A piston drives a slotted steel yoke through one roller, and this is that roller. It turns on a fixed pin between the two cheeks of a fork.

Interfaces, in mm:
- pin: hardened, diameter 8 m6;
- fork: 16.8 between the cheeks, which are aluminium;
- slot: hardened and ground, 11.1 wide, in a yoke 16 thick. The roller presses one flank or the other, depending on the direction.

Load and motion: up to 4.6 kN across the axis, friction left out. The piston pushes with 3.05 kN at 8.4 bar, and the square to the slot's flank lies up to 48° off that push: 3.05 / cos 48° = 4.6. In each stroke of half a second it rolls about 9 mm one way along the slot and 7 mm back, or the reverse.

It is greased once, at assembly, and runs in filtered air at -20 to +80 °C. Each actuator has two, so 16,000 are needed a year.

With 4.6 kN on a line 16 mm long, the contact on the slot's flank reaches about 1,400 MPa. Only hardened steel stands that, so the roller is O1 tool steel, turned with grinding stock, hardened, and ground inside and out.

There is no room for needles: between an 8 mm pin and an 11.1 mm slot a plain ring is all that fits. Its outside is 11 mm, which leaves 0.1 mm, so it touches one flank at a time and can roll. The bore is 8.05 mm, a running fit on the pin, and the wall is just under 1.5 mm. Pressure on the pin is 4,600 / (8 × 16) = 36 MPa, modest for greased hard steel at this slow motion.

At 16.5 mm long it bears on almost the full thickness of the yoke and keeps 0.3 mm of end play between the cheeks. All four rims have 0.3 mm chamfers, so that no sharp edge cuts into the aluminium.

The model, in CadQuery:

```python
"""Roller."""

import cadquery as cq

SMALL_EDGE = 0.3
YOKE_THICK = 16
FORK = YOKE_THICK + 0.8
ROLLER, ROLLER_BORE, ROLLER_LENGTH = 11, 8.05, FORK - 0.3

result = (
    cq.Workplane("XY")
    .circle(ROLLER / 2)
    .circle(ROLLER_BORE / 2)
    .extrude(ROLLER_LENGTH / 2, both=True)
    .edges("%CIRCLE")
    .chamfer(SMALL_EDGE)
)
```
